- Slides along a lathe chuck's axis and drives three jaws in or out by wedge action. 3,000 a year.
- Sizes in mm. Datum: front shoulder z = 0, a stop; rear negative. Jaws at 0, 120, 240°.
- Body bore 132; travel 16 rearward. An 80 hole in front is 12 deep.
- Jaw hooks: head 30 x 9.96 on a 14 web with R2 roots, leaning 13° outward to the rear; inner face 36.02 from the axis at z = 0. Load 35 kN each, outward.
- Six 12 mm bolts on 133.4, 15° either side of 60, 180, 300°.
- Draw nut: flange 74 across, 10 thick, narrowing to 67 over its front 8; rear face at z = -25; pulls 33 kN.
- Retaining ring behind it: 109.96 x 13, to stand out by 1; six M8 screws on 92, 20° either side of 60, 180, 300°.
- A fixed 57 sleeve ends at z = -14 open, +2 closed.

Three hooks slide in this piece under 35 kN each, so it is 20MnCr5, case hardened and ground. It starts as a forged ring and is turned before the grooves are milled.

I fill the 132 mm bore, because the lips outside the hooks need the thickness: about 10 mm at the rear end. That puts the bolts in the way, so they pass in open 16 mm grooves. Loaded lips spring outward; the rim is relieved 0.4 mm over them and runs on three lands between the bolts.

The wedge grooves run right through, for the cutter, and have round ends at the roots of the lips. The pocket for the nut's flange narrows toward the front. Square, it would leave 2.2 mm behind the grooves; tapered, it leaves 4 mm.

A 7 mm collar in front keeps the sleeve covered by 5 mm when closed. The M8 threads sit between the grooves.

The model, in CadQuery:

```python
"""Plunger."""

from math import cos, radians, sin, tan
import cadquery as cq

JAWS = (0, 120, 240)
BETWEEN_JAWS = (60, 180, 300)
EDGE = 1
LEAD_IN = 0.5
PLAY = 0.04  # ground sliding fits
CLEAR = 0.4  # faces that only pass each other
PITCH = {4: 0.7, 5: 0.8, 6: 1, 8: 1.25, 10: 1.5, 12: 1.75}  # ISO metric coarse
DRILL_POINT = 140
WEDGE_ANGLE = 13
WEDGE_X = 36  # groove floor at the plunger's shoulder
HEAD_W, HEAD_T, WEB_W = 30, 10, 14
ROOT_R = 2  # at the roots of the hook's head; the lips that bear there are chamfered as much
BOLT_CIRCLE = 133.4
BOLT_ANGLES = [a + side * 15 for a in BETWEEN_JAWS for side in (-1, 1)]
CAVITY_D = 132
FRONT_BORE = 58
BOLT_GROOVE_W = 16  # behind the cavity's floor, the bolts lie in grooves of bore and plunger
PLUNGER_L, SKIRT_L, COLLAR_D, COLLAR_L = 25, 12, 74, 7
RIM_RELIEF = 0.4  # the loaded lips spring out by 0.1, so the rim runs in the bore only on the lands between the bolts
NUT_D = 68
FLANGE_D = 74
FLANGE_T = 10
NUT_END_PLAY = 0.25
FLANGE_TAPER = 8  # the flange and its pocket narrow toward the front, to leave a wall behind the wedge grooves
RING_D = 110
RING_CIRCLE = 92
RING_M = 8
RING_THREAD_DEPTH = 18
RING_ANGLES = [a + side * 20 for a in BETWEEN_JAWS for side in (-1, 1)]


def on_circle(d, angles):
    return [(d / 2 * cos(radians(a)), d / 2 * sin(radians(a))) for a in angles]


def core_d(m):
    return round(m - PITCH[m] + 0.01, 1)


def core_depth(m, depth):
    """How deep the drill's full diameter goes under a blind thread."""
    return depth + 3 * PITCH[m]


def point_length(d):
    return d / 2 / tan(radians(DRILL_POINT / 2))


def turned(profile):
    """The solid of a list of (radius, z)."""
    return cq.Workplane("XZ").polyline(profile).close().revolve(360, (0, 0, 0), (0, 1, 0))


def tapped(m, depth):
    core, drill_depth = core_d(m), core_depth(m, depth)
    return turned([
        (0, 0), (m / 2, 0), (m / 2, depth), (core / 2, depth),
        (core / 2, drill_depth), (0, drill_depth + point_length(core))])


r, rear, pocket = (CAVITY_D - PLAY) / 2, -PLUNGER_L - SKIRT_L, FLANGE_T + NUT_END_PLAY - PLUNGER_L
bore, collar, flange = FRONT_BORE / 2, COLLAR_D / 2, (FLANGE_D + CLEAR) / 2
plunger = turned([
    (bore + EDGE, COLLAR_L), (collar - LEAD_IN, COLLAR_L), (collar, COLLAR_L - LEAD_IN), (collar, 0),
    (r - EDGE, 0), (r, -EDGE), (r, rear + LEAD_IN), (r - LEAD_IN, rear),
    (RING_D / 2 + LEAD_IN, rear), (RING_D / 2, rear + LEAD_IN), (RING_D / 2, -PLUNGER_L),
    (flange, -PLUNGER_L), (flange, pocket - FLANGE_TAPER), ((NUT_D + CLEAR) / 2, pocket),
    (bore, pocket), (bore, COLLAR_L - EDGE)])

bolt_grooves = (
    cq.Workplane("XY")
    .pushPoints(on_circle(BOLT_CIRCLE, BOLT_ANGLES))
    .circle(BOLT_GROOVE_W / 2)
    .extrude(2 * PLUNGER_L, both=True)
)
plunger = plunger.cut(bolt_grooves)

# rim relieved over the lips, from bolt to bolt
relief = (
    cq.Workplane("XZ")
    .moveTo(r, rear / 2)
    .rect(2 * RIM_RELIEF, -rear)
    .revolve(2 * BOLT_ANGLES[0], (0, 0, 0), (0, 1, 0))
)
for angle in JAWS:
    plunger = plunger.cut(relief.rotate((0, 0, 0), (0, 0, 1), angle - BOLT_ANGLES[0]))

# wedge grooves, with round ends at the roots of their lips
neck, head = (WEB_W + CLEAR) / 2, (HEAD_W + CLEAR) / 2
tilt = radians(WEDGE_ANGLE)
groove = (
    cq.Workplane(cq.Plane(origin=(WEDGE_X, 0, 0), xDir=(0, -1, 0), normal=(-sin(tilt), 0, cos(tilt))))
    .moveTo(neck, r)
    .lineTo(neck, HEAD_T + ROOT_R)
    .lineTo(neck + ROOT_R, HEAD_T)
    .lineTo(head, HEAD_T)
    .threePointArc((head + HEAD_T / 2, HEAD_T / 2), (head, 0))
    .lineTo(-head, 0)
    .threePointArc((-head - HEAD_T / 2, HEAD_T / 2), (-head, HEAD_T))
    .lineTo(-neck - ROOT_R, HEAD_T)
    .lineTo(-neck, HEAD_T + ROOT_R)
    .lineTo(-neck, r)
    .close()
    .extrude(r, both=True)
)
for angle in JAWS:
    plunger = plunger.cut(groove.rotate((0, 0, 0), (0, 0, 1), angle))

ring_hole = tapped(RING_M, RING_THREAD_DEPTH)
for x, y in on_circle(RING_CIRCLE, RING_ANGLES):
    plunger = plunger.cut(ring_hole.translate((x, y, -PLUNGER_L)))

result = plunger
```
